Eight control devices, lamps and switches, go in one column on the front of a cabinet. Each has a 22 mm neck, a 26 mm bezel and a rear nut 27 mm across flats. They should be fitted to your part on the bench and go onto the cabinet as one unit.

Datum is the lower left of four M3 nuts in the cabinet wall. The others are at 36 mm across, 312 mm up, and both. Between them the wall has an opening from (1, 1) to (35, 304) mm. To the right, the next panel begins at 50 mm across. Above, the collar of a stop button begins at 321 mm. Operators press the switches by hand.

A flat plate over the opening lets the rear nuts sit inside it. Across corners a nut measures 27 / 0.866 = 31.2 mm, so it clears the 34 mm opening, and the devices must be further apart than that. I use a 38 mm pitch, with centres 18 mm across and from 20 to 286 mm up.

The holes are 22.4 mm for standard 22 mm devices. The plate is 46 x 324 mm, which puts its edges 5 mm beside the centres of the fixing holes and 6 mm above and below them, and it stays clear of the stop button. Those four holes are 3.4 mm for M3.

It is laser-cut from 2 mm DC01 steel. The wall backs its edges, so a finger's push needs no folded rim. It is painted black.

The model, in CadQuery:

```python
"""Lamp plate. x runs to the right and z up; its back lies on the wall at y = 0. The datum, the lower left nut, is at x = 14, z = 27."""

import cadquery as cq

SHEET = 2
LAMP_X, LAMP_TOP, LAMP_PITCH = 32, 313, 38
LAMP_PLATE = ((9, 55), (21, 345))
CLEARANCE = {2: 2.4, 3: 3.4, 4: 4.5, 5: 5.5, 6: 6.6, 8: 9, 10: 11}


def slab(us, vs, t, radius, plane="XY"):
    """A rectangle with round corners, t thick along the plane's normal."""
    return (
        cq.Workplane(plane)
        .center((us[0] + us[1]) / 2, (vs[0] + vs[1]) / 2)
        .rect(us[1] - us[0], vs[1] - vs[0])
        .extrude(t)
        .edges("|Y" if plane == "XZ" else "|Z" if plane == "XY" else "|X")
        .fillet(radius)
    )


LAMPS = [("Red lamp", "#e0182d plastic"), ("Green lamp", "#0c7a55 plastic"), ("White lamp", "#f4f4ff plastic"), ("Reset button", "black plastic"),
         ("Mode switch", "black plastic"), ("Air switch", "black plastic"), ("Key switch", "nickel"), ("Service socket", "black plastic")]
LAMP_SPOTS = [(LAMP_X, LAMP_TOP - k * LAMP_PITCH) for k in range(len(LAMPS))]
LAMP_PLATE_SPOTS = [(x, z) for x in (LAMP_PLATE[0][0] + 5, LAMP_PLATE[0][1] - 5) for z in (LAMP_PLATE[1][0] + 6, LAMP_PLATE[1][1] - 6)]

plate = (
    slab(*LAMP_PLATE, SHEET, 3, "XZ")
    .faces("<Y").workplane(origin=(0, 0, 0))
    .pushPoints(LAMP_SPOTS).hole(22.4)  # IEC 60947-5-1, 22 mm devices
    .faces("<Y").workplane(origin=(0, 0, 0))
    .pushPoints(LAMP_PLATE_SPOTS).hole(CLEARANCE[3])
)

result = plate
```
